A breaker's toggle hangs from a latched lever by two links, one on each face. This is the left one; 200,000 are wanted yearly.

Positions (ahead, up) in mm are from the rivet that joins it to the lever, with the breaker on.

- The rivet's shank is 2.2 mm. Its shoulder sets the link's inner face 0.85 mm from the mechanism's middle. Springs pass 2.0 mm from the middle, so neither link nor rivet may reach that far.
- The toggle's knee is a 3 mm pin at (4.6, −15.6).
- The lever pivots at (11.3, −8.8), inside a round spacer of 4.2 mm diameter. The link must come to rest on this spacer in the position given.
- To trip, the lever swings the rivet upward about that pivot. After about 3° a fixed 3 mm pin at (12.0, −1.0) must strike the link and push the knee backward.
- Compression along the link reaches an estimated 110 N.

Besides joining two pins, this link has to stop the toggle when it closes and fold it when the breaker trips. One flat profile does all three.

The link is stamped from 0.8 mm 16MnCr5 and case-hardened, because the stop and the striking face take repeated blows. Its outer face lies 1.65 mm from the middle, about 0.4 mm short of the springs. A raised rivet head would use up that gap, so the 2.3 mm hole is countersunk to 3.1 mm and the rivet finishes flush.

The 3.1 mm eye for the knee is 16.3 mm from the rivet, in an end 4.8 mm wide. At the rivet, the countersink leaves 0.4 mm of straight hole. If that alone carries the load, 110 N bears on 2.2 × 0.4 mm, which is 125 MPa.

A heel on the forward edge lands on the spacer and fixes the closed position. Above it a nose reaches toward the fixed pin. A blow there turns the link away from the spacer, so the toggle folds even if the handle is held on.

The part in CadQuery (millimetres):

```python
"""Upper link. About the link rivet, with the breaker on: its heel lies on the cradle's spacer. As the cradle rises, the stop pin strikes its nose and folds the toggle."""

from math import atan2, cos, degrees, radians, sin
import cadquery as cq

KNEE = cq.Vector(8.7, 31.2)
LINK_PIN = cq.Vector(4.1, 46.8)
CRADLE = cq.Vector(15.4, 38)
THROW = 19.5
KICK = 3
KICKER = (143, 113)
PIN_D = 3
BOSS_R = 3.3
LINK_T = 0.8
EYE_R = 2.4
UPPER_X = 0.85
RIVET_HOLE, RIVET_SINK = 2.3, 3.1  # in the upper links, countersunk 90 degrees
EYE_D = 3.1
SPACER_D = 4.2


def polar(length, angle):
    return cq.Vector(length * cos(radians(angle)), length * sin(radians(angle)))


def turned(point, angle, about):
    arm = point - about
    return about + polar(arm.Length, heading(arm) + angle)


def heading(vector):
    return degrees(atan2(vector.y, vector.x))


CRADLE_BACK = heading(LINK_PIN - CRADLE) - 90
STOP_PIN = turned(CRADLE + polar(6.2, CRADLE_BACK + 90) + polar(BOSS_R + PIN_D / 2, CRADLE_BACK), -THROW, CRADLE)  # also the kicker


def outline(*corners):
    """A sketch through corners (a, b) or (a, b, radius)."""
    points = [corner[:2] for corner in corners]
    sketch = cq.Sketch().polygon([*points, points[0]])
    for a, b, *radius in corners:
        if radius:
            sketch = sketch.reset().vertices(cq.selectors.NearestToPointSelector((a, b, 0))).fillet(radius[0])
    return sketch.reset()


def corner(point, *radius):
    return (point.x, point.y, *radius)


hand = -1

eye, heel = KNEE - LINK_PIN, CRADLE - LINK_PIN - polar(SPACER_D / 2, 25)
nose = turned(STOP_PIN, KICK, CRADLE) - LINK_PIN + polar(PIN_D / 2, KICKER[0] + 90) - polar(1, KICKER[0])
hollow = nose + polar(3.3, KICKER[0])
view = outline(corner(eye), corner(eye + polar(EYE_R, -30)), corner(heel - polar(1.4, 115), 1), corner(heel + polar(3, 115), 2.5),
               corner(nose, 0.5), corner(hollow, 8), corner(hollow + polar(5, KICKER[1]), 1.5), (0, BOSS_R - 0.3))

outer = (hand * (UPPER_X + LINK_T), 0, 0)
arm = (
    cq.Workplane("YZ", origin=outer)
    .moveTo(eye.x / 2, eye.y / 2)
    .slot2D(eye.Length + 2 * EYE_R, 2 * EYE_R, heading(eye))
    .extrude(-hand * LINK_T)
)
boss = cq.Workplane("YZ", origin=outer).circle(BOSS_R - 0.3).extrude(-hand * LINK_T)

result = (
    cq.Workplane("YZ", origin=outer)
    .placeSketch(view)
    .extrude(-hand * LINK_T)
    .union(arm)
    .union(boss)
    .faces("<X")
    .workplane(origin=(0, eye.x, eye.y))
    .hole(EYE_D)
    .faces("<X")
    .workplane(origin=(0, 0, 0))
    .cskHole(RIVET_HOLE, RIVET_SINK, 90)
)
```
